- Takes leads through the floor between a flameproof motor and its terminal box, and keeps an explosion on either side from crossing.
- Datum: the box floor.
- Floor: aluminium, threaded M20 x 1.5, 14 mm deep, open below.
- Leads: in one bushing three of 3 mm and four of 1.4 mm, together inside a 12 mm circle; in the other, eight of 1 mm.
- The leads are sealed in for good, and the unit is pressure tested on the bench before it goes into the motor.
- The standard asks for at least five full threads and 8 mm of thread.
- The second bushing's centre is 29 mm away; a circuit board lies 20 mm above the floor.
- 10 bar from either side. 3,000 a year.

Leads that are sealed for good and tested on the bench point to a threaded sleeve filled with resin. Brass C360 turns quickly from hexagon bar, and 22 mm across flats leaves at least 3.6 mm between the two heads.

The thread ends 12 mm below the floor. After a 2.5 mm relief under the head and a 1 mm chamfer, 8.5 mm remain, or 5.7 full threads.

The bore is 15 mm, so at least 1.5 mm of resin surrounds the thickest bundle. At the bottom a lip, 13.4 mm wide inside, carries a thin disc that spaces the leads and floors the resin. That leaves 14 mm of resin above it.

I don't rely on resin sticking to brass. Ten bar on the bore is 177 N. Downward the lip holds it. Upward a groove, 17 mm across and 2 mm high, locks it by its form, with 177 / (π x 15 x 2) = 1.9 MPa of shear. The groove sits in the head, where the wall is thickest.

The part in OpenSCAD (millimetres):

```openscad
// Lead bushing.

$fn = 96;
eps = 0.01;

EDGE = 0.5;
LEAD_IN = 1;

// at least five full threads, as IEC 60079-1 asks
BUSHING_D = 20;
BUSHING_L = 12;
BUSHING_AF = 22;
BUSHING_HEAD = 4;
BUSHING_BORE = 15;

BUSHING_LIP_D = 13.4;
BUSHING_LIP_T = 1;
LOCK_GROOVE = [17, 0.8, 2.8];   // diameter, from, to: with the lip, it holds the resin both ways by its form

BUSHING_RELIEF_D = 18;
BUSHING_RELIEF_W = 2.5;
DAM_Z = BUSHING_LIP_T - BUSHING_L;

module head() {
    cylinder(h = BUSHING_HEAD, d = BUSHING_AF / cos(30), $fn = 6);
}

module shank() {
    rotate_extrude()
        polygon([
            [0, eps],
            [BUSHING_RELIEF_D / 2, eps],
            [BUSHING_RELIEF_D / 2, -BUSHING_RELIEF_W],
            [BUSHING_D / 2, -BUSHING_RELIEF_W],
            [BUSHING_D / 2, -BUSHING_L + LEAD_IN],
            [BUSHING_D / 2 - LEAD_IN, -BUSHING_L],
            [0, -BUSHING_L]
        ]);
}

// The hole through the lip, with its chamfered mouth.
module lip_hole() {
    r = BUSHING_LIP_D / 2;
    rotate_extrude()
        polygon([
            [0, -BUSHING_L - eps],
            [r + EDGE + eps, -BUSHING_L - eps],
            [r, -BUSHING_L + EDGE],
            [r, DAM_Z + eps],
            [0, DAM_Z + eps]
        ]);
}

// The bushing's bore from that height up, with its groove.
module resin_room(start) {
    bore = BUSHING_BORE / 2;
    groove = LOCK_GROOVE[0] / 2;
    low = LOCK_GROOVE[1];
    high = LOCK_GROOVE[2];
    rotate_extrude()
        polygon([
            [0, start],
            [bore, start],
            [bore, low],
            [groove, low],
            [groove, high],
            [bore, high],
            [bore, BUSHING_HEAD + eps],
            [0, BUSHING_HEAD + eps]
        ]);
}

module bushing() {
    difference() {
        union() {
            head();
            shank();
        }
        lip_hole();
        resin_room(DAM_Z);
    }
}

bushing();
```
